The pad is the soft end of a switch pusher's finger, and keeps it from slipping on or scratching the button that it presses. It goes by hand over a rigid round head, 5.2 mm across and 0.9 mm thick with rounded edges, on a 3.6 mm stem; measured from the pressing face, the head's underside is at 0.6 mm. It presses with 10 N, or 20 N if the drive stalls, and must stay on when the finger is pulled back. Use is in dry rooms at 0 to 40 °C, and 100,000 are needed a year.

Grip and an easy stretch over the head point to silicone, compression moulded and pulled off its core.

The pad is 7.6 mm across and 2 mm thick. Under the head lies a 0.6 mm sole, which sees 20 / 21.2 = 0.9 MPa at stall. The cavity is 5.1 mm across, 0.1 mm less than the head, and its neck 3.5 mm, so both grip without glue.

A lip 0.5 mm thick reaches 0.8 mm in over the head and holds the pad on the way back. To go on, the neck stretches from 3.5 to 5.2 mm, about 49%, which silicone takes easily. Outer edges are rounded by 0.6 mm, so that the pad doesn't catch on a button's rim.

The model, in FreeCAD:

```python
"""Pad."""

import FreeCAD as App
import Part
from FreeCAD import Vector

STEM_D = 3.6
PAD_D = 7.6
PAD_T = 2
PAD_R = 0.6
TIP_D, TIP_T, PAD_SOLE = 5.2, 0.9, 0.6  # the head inside the pad

pad = Part.makeCylinder(PAD_D / 2, PAD_T)
pad = pad.makeFillet(PAD_R, [e for e in pad.Edges if isinstance(e.Curve, Part.Circle)])
pad = pad.cut(Part.makeCylinder((TIP_D - 0.1) / 2, TIP_T, Vector(0, 0, PAD_SOLE)))
pad = pad.cut(Part.makeCylinder((STEM_D - 0.1) / 2, PAD_T, Vector(0, 0, PAD_SOLE)))

result = pad.removeSplitter()
Part.show(result)
```
